Front half of a pocket meter's case, 30,000 a year. Datum: foot centre; x right, y up, z to the user from the joint. Millimetres.

- Body 121 x 61; face at z 14.
- Back shell: 0.9 x 1.5 lip inside the rim; 2 mm screws at (±20.6,14.8), (±23.5,96), reaching z 6.4.
- Board front z 8; 2 mm screws at (2.6,22.5), (-10,46), (±21.2,84), reaching z 12.8.
- Display 37.7 x 51.3, centre y 80.7, front z 11.3, with 0.7 foam before it; lit area 31.7 x 39.6, centre y 83.5; flex tail 12 wide at the foot.
- Keypad: 1 mm mat on the board; six key openings, corners in axes turned 26° anticlockwise: (13.7,39.5)(13.2,31.8)(29.8,30.7)(32.6,39.3); (13.7,30.5)(17.4,16.1)(22.3,15.3)(29.9,29.6); (-3.5,39.5)(-4.7,33.7)(4.4,34.2)(4.8,39.6); (-4.9,32.7)(-5.9,26.8)(4.9,27.5)(5.1,33.1); (-5.9,25.8)(-6.7,19.7)(5.1,20.3)(5.4,26.4); (-5.9,18.6)(-6.1,12.6)(5.2,7.2)(5.4,19.2).
- Glued fascia, 45.6 x 104.5, back at z 13.3.
- Port plate y 107.5 to 109.
- Sockets at the foot, hanging from z 6.8: RJ45 15.3 wide, x 8.7; USB-C 8.94 wide, x -9, plug body 12.35 x 6.5.
- Side grips, let into the sides to x ±22 at the waist: tabs 7 x 2 at y 28, 52, 76.
- Cover above y 114, 31.4 wide, clicking shut by a tab, 13.2 wide at its root, that reaches down to y 112.6 and has a 6 x 0.35 ridge behind it at y 113.

This piece locates nearly everything, so it is one ABS injection moulding, parted at the rim, with nominal 2 mm walls and at least 0.8° of draft on the outer sides and 0.5° beside the cover.

Sockets and grip tabs pass through notches open to the rim, so they need no slides. The rebate leaves a 1 mm outer wall and 0.1 mm beside the back shell's lip.

Case bosses are 4.6 mm and board bosses 4.2 mm at the root, with tapered pilots of 1.65 mm for the 2 mm screws. The board pilots run right through the face, where the fascia hides them; the screw tips end 0.5 mm below it.

The fascia's recess is 0.7 mm deep and leaves 1.3 mm of wall. Five thin posts reach to 0.8 mm above the board and pinch the 1 mm mat. One rib across the top both bounds the display and forms a side of the port plate's 1.6 mm groove.

A pocket round the USB-C opening lets the plug's body go home. The thumb notch has a groove for the cover's click.

CAD program (CadQuery, mm):

```python
"""Front shell."""

import math
import cadquery as cq

FACE = 14  # half the thickness
WALL, DRAFT, RIB_DRAFT, PLAY, RIB, RIB_HIGH = 2, 1, 0.6, 0.15, 1, 3
CEILING = FACE - WALL
LIP, LIP_HIGH, LIP_END = 0.9, 1.5, 106
CASE = [(17.1, 0, 17.1, 3, 11.5), (23.2, 4.1, 18, 5.4, 10), (28.9, 17.3, 21, 15, 9.5), (29.3, 26, 22.3, 25, 9.5), (29.8, 42, 23.2, 42, 9.5),
        (30.5, 70, 24.9, 70, 9.5), (30.6, 88, 25.4, 86, 9.5), (30, 98, 24.4, 98, 9.5), (29.1, 103, 23.5, 103.5, 10), (19, 119.9, 21.2, 112, 13.5),
        (0, 120.9, 0, 112.4, 13.5)]
CASE_CORNERS = (0, 1, 2, 8, 9)
WAIST = [(32, 13.8), (28.5, 18), (24.9, 24.6), (22.9, 32.3), (22, 41), (21.8, 50), (22.1, 57), (22.9, 64.2), (24.9, 74.3), (27.7, 82.7), (32.5, 95)]
GRIP_TABS = (28, 52, 76)
TAB_NECK = 7
TAB_THICK = 2
FASCIA = [(10.6, 5.8, 2.6), (14.9, 5.8, 2.6), (18, 14.3, 2.6), (19.6, 25.6, 2.6), (19.4, 35.7, 2.6), (18.5, 48, 0.8), (19, 59, 0.4), (20.9, 67, 0.4),
          (22.4, 75.4, 0.4), (22.8, 85, 0.4), (21.5, 96.8, 0.4), (19.8, 105.8, 0.4), (18.5, 108.4, 0.4), (15.8, 109.7, 0.4), (0, 110.3, 0.4),
          (-15.8, 109.7, 0.4), (-18.5, 108.4, 0.4), (-19.8, 105.8, 0.4), (-21.5, 96.8, 0.4), (-22.8, 85, 0.4), (-22.4, 75.4, 0.4), (-20.4, 64.2, 0.4),
          (-14.8, 47.5, 0.5), (-9.7, 35.7, 1.5), (-4.1, 25.6, 2.4), (3.2, 14.9, 2.6)]
FASCIA_CORNERS = (0, 1, 11, 13, 15, 17)
FASCIA_SEAT = 13.3
SCREEN_Y = 83.5
DISPLAY, DISPLAY_Y, DISPLAY_VIEW = (37.7, 51.3, 2.6), 80.7, (31.7, 39.6)
DISPLAY_BAY, DISPLAY_RIBS = [size + 2 * PLAY for size in DISPLAY[:2]], (58, 103)
SCREEN = [size + 4 * PLAY for size in DISPLAY_VIEW]
TAIL_WIDE = 12
KEY_SLANT = 26
KEYS = {"dB": [(13.7, 39.5, 3.5), (13.2, 31.8, 3.7), (29.8, 30.7, 2), (32.6, 39.3, 2.8)],
        "wavelength": [(13.7, 30.5, 3.2), (17.4, 16.1, 1.5), (22.3, 15.3, 1.6), (29.9, 29.6, 2.3)],
        "REF": [(-3.5, 39.5, 2), (-4.7, 33.7, 2), (4.4, 34.2, 2), (4.8, 39.6, 2)],
        "VFL": [(-4.9, 32.7, 2), (-5.9, 26.8, 2), (4.9, 27.5, 2), (5.1, 33.1, 2)],
        "RJ45": [(-5.9, 25.8, 2), (-6.7, 19.7, 2), (5.1, 20.3, 2), (5.4, 26.4, 2)],
        "power": [(-5.9, 18.6, 2), (-6.1, 12.6, 2), (5.2, 7.2, 2), (5.4, 19.2, 2)]}
MAT_THICK, MAT_POSTS = 1, [(-2, 47), (-7.5, 36), (13.8, 20.3), (-13.9, 11), (-0.3, 17.5)]
POST_D = 1.6
COVER_HALF, COVER_Y, COVER_R = 15.7, 114, 1.6
COVER_TAB, THUMB_NOTCH, NOTCH_MOUTH = (6.6, 5, 112.6), (7, 5.3, 112), (7.8, 6, 111.3)  # half widths at root and tip, y of the tip
NOTCH_FLOOR, BEAD_Y, BEAD_LONG, BEAD_CATCH, BEAD_RAMP = 12.6, 113, 6, 0.35, 25
CHEEK = 1.8
LEDGE_Y = 110.3
WELL = COVER_HALF + 0.2
PLATE_Y = 109
PLATE_THICK = 1.5
BOARD_Z, BOARD_THICK = 6.8, 1.2
BOARD_TOP = BOARD_Z + BOARD_THICK
USB_X, USB_MOUTH, USB_EDGE, USB_SHELL, USB_PLUG = -9, 0.8, 2, (8.94, 3.26), (12.35, 6.5)  # USB-C socket, and the largest plug's body
BOARD_SCREWS = [(2.6, 22.5), (-10, 46), (21.2, 84), (-21.2, 84)]
CASE_SCREWS = [(side * x, y) for x, y in ((20.6, 14.8), (23.5, 96)) for side in (1, -1)]
PILOT = 1.6
BOSS_D = 4.2
JACK = (15.3, 17.8, 11.5)
JACK_X = 8.7


def block(x, y, z, draft=0):
    """A box over the spans x and y that narrows from z[0] to z[1]."""
    plane = cq.Plane(origin=(sum(x) / 2, sum(y) / 2, z[0]), xDir=(1, 0, 0), normal=(0, 0, z[1] - z[0]))
    return cq.Workplane(plane).rect(x[1] - x[0], y[1] - y[0]).extrude(abs(z[1] - z[0]), taper=draft)


def posts(spots, d, z, draft=0):
    """Round posts or pins that narrow from z[0] to z[1]."""
    high = abs(z[1] - z[0])
    way = cq.Vector(0, 0, z[1] - z[0])
    feet = [cq.Vector(x, y, z[0]) for x, y in spots]
    if draft:
        tip = d / 2 - high * math.tan(math.radians(draft))
        solids = [cq.Solid.makeCone(d / 2, tip, high, foot, way) for foot in feet]
    else:
        solids = [cq.Solid.makeCylinder(d / 2, high, foot, way) for foot in feet]
    return cq.Workplane(obj=cq.Compound.makeCompound(solids))


def about(middle, width):
    return middle - width / 2, middle + width / 2


def both(shape):
    """The shape and its twin on the other side of the case."""
    return shape.mirror("YZ", union=True)


def inset(points, steps):
    """An anticlockwise ring of points, each moved inward by its step."""
    ring = [cq.Vector(p[0], p[1], 0) for p in points]
    ways = [((p - a).normalized(), (b - p).normalized()) for a, p, b in zip(ring[-1:] + ring, ring, ring[1:] + ring)]
    return [p + cq.Vector(-u.y - v.y, u.x + v.x, 0) * (step / (1 + u.dot(v))) for p, (u, v), step in zip(ring, ways, steps)]


def loop(points, corners, z=0):
    """A closed outline through the points, smooth between its corners."""
    ring = [p + cq.Vector(0, 0, z) for p in [*points, points[0]]]
    runs = [ring[a:b + 1] for a, b in zip(corners, [*corners[1:], len(points)])]
    return cq.Wire.assembleEdges([cq.Edge.makeSpline(run) if len(run) > 2 else cq.Edge.makeLine(*run) for run in runs])


def whole(rows, corners):
    """Rows and corners of the right half, continued round the left."""
    rows = rows + [(-a, b, -c, d, knee) for a, b, c, d, knee in rows[::-1] if a]
    return rows, sorted({*corners, *(len(rows) - 1 - k for k in corners)})


def case(wall=0):
    """The front half of the case, bevelled from its rim to its flat face; with a wall, the room inside, which starts below the rim."""
    rows, corners = whole(CASE, CASE_CORNERS)
    rim, edge = inset(rows, [wall] * len(rows)), inset([r[2:] for r in rows], [0.4 * wall] * len(rows))
    bevels = [cq.Edge.makeBezier([a - cq.Vector(0, 0, wall),
                                  a + (b - a) * 0.1 + cq.Vector(0, 0, r[4] - 0.9 * wall),
                                  b + cq.Vector(0, 0, FACE - wall)]) for a, b, r in zip(rim, edge, rows)]
    sections = [loop([bevel.positionAt(k / 4, mode="parameter") for bevel in bevels], corners) for k in range(5)]
    return cq.Workplane(obj=cq.Solid.makeLoft(sections))


def waist(wall=0):
    """The bite for the right grip out of a front half, with its draft; a wall makes it that much deeper."""
    ring = inset([(45, WAIST[0][1]), (45, WAIST[-1][1]), *WAIST[::-1]], [0, 0] + [-wall] * len(WAIST))
    lean = math.tan(math.radians(DRAFT))
    sections = [loop([p + cq.Vector((FACE - z) * lean, 0, 0) for p in ring], (0, 1, 2, len(ring) - 1), z) for z in (-3, 3 * FACE)]
    return cq.Workplane(obj=cq.Solid.makeLoft(sections))


def slab(outline, high):
    """A closed outline extruded upward."""
    return cq.Workplane(obj=cq.Solid.extrudeLinear(outline, [], cq.Vector(0, 0, high)))


def rim_band(step, z, end):
    """The case's outline, stepped in from the rim, as a slab that stops short of the shoulders."""
    rows, corners = whole(CASE, CASE_CORNERS)
    return (
        slab(loop(inset(rows, [step] * len(rows)), corners, z[0]), z[1] - z[0])
        .cut(both(waist(step)))
        .cut(block((-40, 40), (end, 130), (-5, 5)))
    )


def well():
    """The opening between the shoulders, which the cover fills."""
    low = cq.Sketch().rect(2 * WELL + 0.3, 20).vertices().fillet(COVER_R + 0.3)
    high = cq.Sketch().rect(2 * WELL, 20).vertices().fillet(COVER_R + 0.2)
    return (
        cq.Workplane("XY", origin=(0, COVER_Y + 10, -3))
        .placeSketch(low, high.moved(cq.Location(cq.Vector(0, 0, FACE + 4))))
        .loft()
    )


def tab_shape(root, tip, y, z):
    return cq.Wire.makePolygon(
        [cq.Vector(-root, COVER_Y + 0.1, z), cq.Vector(-tip, y, z), cq.Vector(tip, y, z), cq.Vector(root, COVER_Y + 0.1, z)], close=True)


def key_shape(name):
    """A key's hole in its slanted frame."""
    corners = [cq.Vector(u, v, 0) for u, v, _ in KEYS[name]]
    sketch = cq.Sketch().polygon([*corners, corners[0]])
    for u, v, r in KEYS[name]:
        sketch = sketch.reset().vertices(cq.selectors.NearestToPointSelector((u, v, 0))).fillet(r)
    return sketch.reset()


def key_holes(names, z):
    return (
        cq.Workplane("XY", origin=(0, 0, z))
        .placeSketch(*[key_shape(name) for name in names])
        .extrude(5)
        .rotate((0, 0, 0), (0, 0, 1), KEY_SLANT)
    )


def fascia_shape(grow, z):
    return loop(inset(FASCIA, [-grow] * len(FASCIA)), FASCIA_CORNERS, z)


def half_shell():
    """Wall, waist, cheeks of the well and the port plate's groove."""
    room = (
        case(WALL)
        .cut(both(waist(WALL)))
        .cut(block((-40, 40), (COVER_Y + 3, 130), (-5, 20)))
        .cut(both(block((WELL - 0.1, WELL + CHEEK + 0.2), (PLATE_Y - PLATE_THICK - RIB, 125), (FACE, -3), RIB_DRAFT)))
        .cut(block((-WELL - 1, WELL + 1), (DISPLAY_Y + DISPLAY_BAY[1] / 2, PLATE_Y - PLATE_THICK - 0.05), (FACE, CEILING - RIB_HIGH)))
        .cut(block((-WELL - 1, WELL + 1), (PLATE_Y + 0.05, LEDGE_Y), (FACE, CEILING - RIB_HIGH / 2)))
    )
    shell = (
        case()
        .cut(both(waist()))
        .cut(rim_band(WALL - LIP - 0.1, (-1, LIP_HIGH + 0.1), LIP_END + 0.2))
        .cut(room)
        .cut(well())
    )
    for y in GRIP_TABS:
        shell = shell.cut(both(block((18, 28), about(y, TAB_NECK + 0.2), (-3, TAB_THICK / 2))))
    return shell


def socket_notches():
    """Openings in the front shell's foot for the RJ45 jack, the USB-C socket and the board under it."""
    return (
        block(about(JACK_X, JACK[0] + 0.5), (-1, 4), (-1, BOARD_Z + PLAY), RIB_DRAFT)
        .union(block(about(USB_X, USB_SHELL[0] + 0.6), (-1, 4), (-1, BOARD_Z + PLAY), RIB_DRAFT))
        .union(block(about(USB_X, 12.8), (USB_EDGE - 0.25, 4), (-1, BOARD_TOP + 0.3), RIB_DRAFT))
    )


def make_front_shell():
    inner = (
        posts(CASE_SCREWS, BOSS_D + 0.4, (FACE, 0), RIB_DRAFT)
        .union(posts(BOARD_SCREWS, BOSS_D, (FACE, BOARD_TOP), DRAFT))
        .union(posts(MAT_POSTS, POST_D, (FACE, BOARD_TOP + 0.8 * MAT_THICK)))
        .union(both(block((TAIL_WIDE / 2 + 2, 16), about(DISPLAY_Y - (DISPLAY_BAY[1] + RIB) / 2, RIB), (FACE, CEILING - RIB_HIGH))))
    )
    for y in DISPLAY_RIBS:  # locate the display sideways
        inner = inner.union(both(block((DISPLAY_BAY[0] / 2, DISPLAY_BAY[0] / 2 + WALL), about(y, RIB), (FACE, CEILING - RIB_HIGH))))
    inner = inner.union(block((-9, 9), (PLATE_Y + 1, COVER_Y), (FACE, NOTCH_FLOOR - 1.5)))  # pad behind the thumb notch
    inner = inner.intersect(case(WALL / 2))

    thumb_notch = cq.Solid.makeLoft([tab_shape(*THUMB_NOTCH, NOTCH_FLOOR), tab_shape(*NOTCH_MOUTH, FACE + 0.1)], True)
    plug_z = BOARD_Z - (USB_SHELL[1] + USB_PLUG[1]) / 2 - 0.1
    return (
        half_shell()
        .union(inner)
        .cut(slab(fascia_shape(PLAY, FASCIA_SEAT), 2))
        .cut(cq.Workplane(obj=thumb_notch))
        .cut(bead(0.05))
        .cut(block(about(0, SCREEN[0]), about(SCREEN_Y, SCREEN[1]), (CEILING - 1, FACE)))
        .cut(key_holes(KEYS, CEILING - 1))
        .cut(socket_notches())
        .cut(block(about(USB_X, USB_PLUG[0] + 0.8), (-1, USB_MOUTH - 0.2), (FACE, plug_z), RIB_DRAFT))  # lets the USB-C plug go right home
        .cut(posts(CASE_SCREWS, PILOT + 0.05, (0, CEILING), RIB_DRAFT))
        .cut(posts(BOARD_SCREWS, PILOT + 0.05, (BOARD_TOP, FACE), RIB_DRAFT))
    )


def bead(grow=0):
    """The ridge behind the cover's tab, which clicks into a groove: a lead-in below, a shallow ramp above."""
    tip, back, low = COVER_TAB[2] - 3 * grow, NOTCH_FLOOR + 0.05, NOTCH_FLOOR - BEAD_CATCH - grow
    end = BEAD_Y + (back - low) / math.tan(math.radians(BEAD_RAMP))
    return (
        cq.Workplane("YZ")
        .polyline([(tip, back), (BEAD_Y, low), (end, back), (end, back + 0.5), (tip, back + 0.5)])
        .close()
        .extrude(BEAD_LONG / 2 + 6 * grow, both=True)
    )


result = make_front_shell()
```
